- Covers the left end of an exercise bike's fan axle and keeps fingers out of the opening round it.
- Datum: the fan's axis and the bike's centre plane; distances run outwards.
- Fan guard: its face is 67 mm out. A collar on it, of 79 mm radius, runs round the front from 19 mm behind the axis and stands up to 84 mm.
- Fixing points: two M5 threads in the axle's steel plate, 52 mm above and below the axis. Lugs of the guard lie on the plate and must be clamped too; their outer faces are 103 mm out. The screws are 12 mm long, with 9.5 mm heads.
- Axle: ends 116 mm out.
- Fork leg: its front edge is 46 mm behind the axis and its outer face 117 mm out.
- Knocks from shoes, sweat.
- Quantity: 3,000 a year.

The cover has to go round the guard's collar and over both the axle and the fork's leg. A drum of 85 mm radius does that. With a 3 mm wall it leaves 3 mm round the collar, and its outer face at 134 mm leaves 15 mm beyond the axle's end. The rear is cut away to fit over the leg, 1.5 mm ahead of its edge and 1 mm off its outer face.

The rim stops at 71 mm, 4 mm off the guard. Round the front the collar overlaps it by 13 mm on the inside, so a finger that finds the gap there meets a wall.

It is moulded in ABS, which takes knocks and a good surface, with 1.5 degrees of draft and a 9 mm radius round the face. Two hollow posts run inwards to the lugs. Each ends in a 3 mm floor with a 5.5 mm hole, so the short screws clamp cover and guard together, and their heads sit deep in 11 mm wells.

CAD program (CadQuery, mm):

```python
"""Left hub cover.

The origin is where the fan's axis meets the bike's centre plane; x runs ahead and y up along the fork's leg.
It is drawn with z outwards and mirrored at the end, so on the finished part outwards is -z.
"""

from math import radians, tan
import cadquery as cq

OVAL = (100, 40)
PLATE_T = 6
FORK_N = 622
FORK_R = 97
FAN_N = 718
DROPOUT_Z = 94
HUB_SCREW_Y = 52
WALL = 3
SHROUD_OUT = 70
EAR_OUT = DROPOUT_Z + PLATE_T + WALL
DRUM_R, DRUM_OUT, LEFT_DRUM_OUT, BOX_DRAFT = 85, 146, 134, 1.5


def slope(angle):
    return tan(radians(angle))


SIDES = (1, -1)
NOSE, FLANK = OVAL[0] / 2, OVAL[1] / 2
FORK_FRONT = FORK_N + NOSE - FAN_N

TAB_Z = FORK_R + FLANK
HUB_POSTS, HUB_RIM, HUB_FLOOR = [(0, s * HUB_SCREW_Y) for s in SIDES], SHROUD_OUT + 1, EAR_OUT


def hub_cover_body(wall=0):
    return (
        cq.Workplane("XY", origin=(0, 0, HUB_RIM))
        .circle(DRUM_R - wall)
        .extrude(LEFT_DRUM_OUT - wall - HUB_RIM, taper=BOX_DRAFT)
        .faces(">Z")
        .edges()
        .fillet(9 - wall)
    )


def hub_cover_clearance():
    """Room for the fork's leg."""
    x0, x1 = -200, FORK_FRONT + 1.5
    return (
        cq.Workplane("XY", origin=((x0 + x1) / 2, 0, HUB_RIM))
        .rect(x1 - x0, 400)
        .extrude(TAB_Z + 1 - HUB_RIM, taper=1)
    )


posts = (
    cq.Workplane("XY", origin=(0, 0, HUB_FLOOR))
    .pushPoints(HUB_POSTS)
    .circle(16 / 2)
    .extrude(DRUM_OUT - HUB_FLOOR, taper=-1)
)
wells = (
    cq.Workplane("XY", origin=(0, 0, HUB_FLOOR + WALL))
    .pushPoints(HUB_POSTS)
    .circle(11 / 2 + WALL * slope(1))
    .extrude(DRUM_OUT - HUB_FLOOR - WALL, taper=-1)
)
screw_holes = (
    cq.Workplane("XY", origin=(0, 0, HUB_FLOOR))
    .pushPoints(HUB_POSTS)
    .circle(5.5 / 2)
    .extrude(5)
)

hub_cover_room = hub_cover_body(WALL).cut(posts)

part = (
    hub_cover_body()
    .cut(hub_cover_room)
    .cut(hub_cover_clearance())
    .cut(wells)
    .cut(screw_holes)
)

result = part.mirror("XY")
```
